- Design the carrier for the coil that releases a motor's 24 V holding brake.
- Datum: the brake's axis and the magnet body's pole face, z = 0, going into the body.
- It sits in a ring groove with diameters of 25 and 40 mm, 11.7 mm deep.
- At the top a slot 6.4 mm wide, with its floor 17 mm above the axis, runs through the body to its back at z = 14.7.
- The coil has 1330 turns of 0.19 mm copper and reaches 120 °C.
- It ends on two barbed 0.8 mm pins that point up, 3 mm apart, at z = 11.85. A plug with its mouth 21 mm above the axis slides onto them.
- The pins must stay put while the wire is soldered and the plug is pushed on.
- 20,000 a year.

Every tenth of wall costs turns, so the walls are 0.9 mm and the part nearly fills its groove: 11.3 mm long and 39.6 mm across. That leaves a window of 6.25 x 9 mm. The copper takes 1330 × 0.0284 = 38 mm² of its 56 mm², which calls for neat layers.

Glass-filled PBT keeps such thin flanges stiff under the winding at 120 °C. Two mould halves open sideways, and each face of the flanges tapers by 0.15 mm toward the rim so that they release.

A terminal block, 6 mm wide, stands on the rear flange and reaches back through the slot, with 0.2 mm of play at its sides and floor. Its top lies 20.2 mm above the axis, just under the plug. Two holes of 0.79 mm, 2.4 mm deep, take the pins, whose barbs bite into the plastic; the 0.01 mm of squeeze alone could be lost in the mould's tolerance. The block ends 1.65 mm short of the body's back, which leaves room for the gate's mark.

The part in build123d (millimetres):

```python
"""Brake bobbin. z = 0 at its front end, which lies 0.4 mm inside the magnet body's pole face; y is up."""

import math
from build123d import *

BRACKET_Z = 88.5
PIN_GRIP = 0.01
BRAKE_L = 14.7
BRAKE_SEAT = 0.8  # from the magnet body's back to the face of the motor's rear bracket, at BRACKET_Z
BRAKE_Z = BRACKET_Z - BRAKE_SEAT - BRAKE_L
COIL_GROOVE = (25, 40, 11.7)  # inner, outer, depth
TERMINAL_BLOCK = (6, 17.2, 20.2, 2.4)  # on the bobbin's rear flange: width, underside, top, length
BRAKE_PIN = (0.8, 6.5, 2.4)  # diameter, length, depth in the bobbin
BRAKE_PIN_X = 1.5
BOBBIN_T = 0.9  # at the flanges' rims
BOBBIN_TAPER = 0.15
BOBBIN_L = COIL_GROOVE[2] - 0.4
BOBBIN_D = COIL_GROOVE[1] - 0.4
BOBBIN_Z = BRAKE_Z + COIL_GROOVE[2] - BOBBIN_L
TERMINAL_AT = BOBBIN_L - BOBBIN_T - BOBBIN_TAPER  # where the block begins on the bobbin
BRAKE_PIN_Z = BOBBIN_Z + TERMINAL_AT + TERMINAL_BLOCK[3] / 2


def corner_arc(before, corner, after):
    """Start, middle and end of a corner's arc; a sharp corner is its point alone."""
    point = Vector(corner[:2])
    if len(corner) < 3 or not corner[2]:
        return [point]
    back, on = ((Vector(other[:2]) - point).normalized() for other in (before, after))
    half = math.radians(back.get_angle(on)) / 2
    tangent, rise = corner[2] / math.tan(half), corner[2] / math.sin(half) - corner[2]
    return [point + back * tangent, point + (back + on).normalized() * rise, point + on * tangent]


def outline(corners, plane=Plane.XY):
    """A polygon whose corners (x, y) or (x, y, radius) are sharp or rounded."""
    arcs = [corner_arc(corners[k - 1], corner, corners[(k + 1) % len(corners)]) for k, corner in enumerate(corners)]
    edges = []
    for before, arc in zip([arcs[-1], *arcs], arcs):
        edges.append(Edge.make_line(before[-1], arc[0]))
        if len(arc) > 1:
            edges.append(Edge.make_three_point_arc(*arc))
    face = Face(Wire(edges))
    return plane * (face if face.normal_at().Z > 0 else -face)


def section(corners):
    """Half a section (radius, z) to revolve."""
    return outline(corners, Plane.XZ)


def bobbin_profile():
    """The flanges taper toward their rims, which is the mould's draft."""
    bore, rim, taper = COIL_GROOVE[0] / 2 + 0.05, BOBBIN_D / 2, BOBBIN_TAPER
    barrel = bore + BOBBIN_T
    return [
        (bore + 0.1, 0), (rim, taper), (rim, taper + BOBBIN_T), (barrel, BOBBIN_T + 2 * taper, 0.3), (barrel, BOBBIN_L - BOBBIN_T - 2 * taper, 0.3),
        (rim, TERMINAL_AT), (rim, BOBBIN_L - taper), (bore, BOBBIN_L),
    ]


def brake_pin_seats():
    """On the terminal block's top, facing up, in the bobbin's coordinates."""
    return [Plane((side * BRAKE_PIN_X, TERMINAL_BLOCK[2], BRAKE_PIN_Z - BOBBIN_Z), (1, 0, 0), (0, 1, 0)) for side in (1, -1)]


wide, low, top, long = TERMINAL_BLOCK
with BuildPart() as bobbin:
    revolve(section(bobbin_profile()), Axis.Z)
    with Locations((0, low, TERMINAL_AT)):
        Box(wide, top - low, long, align=(Align.CENTER, Align.MIN, Align.MIN))
    with Locations(*brake_pin_seats()):
        Hole((BRAKE_PIN[0] - PIN_GRIP) / 2, BRAKE_PIN[2])

result = bobbin.part
```
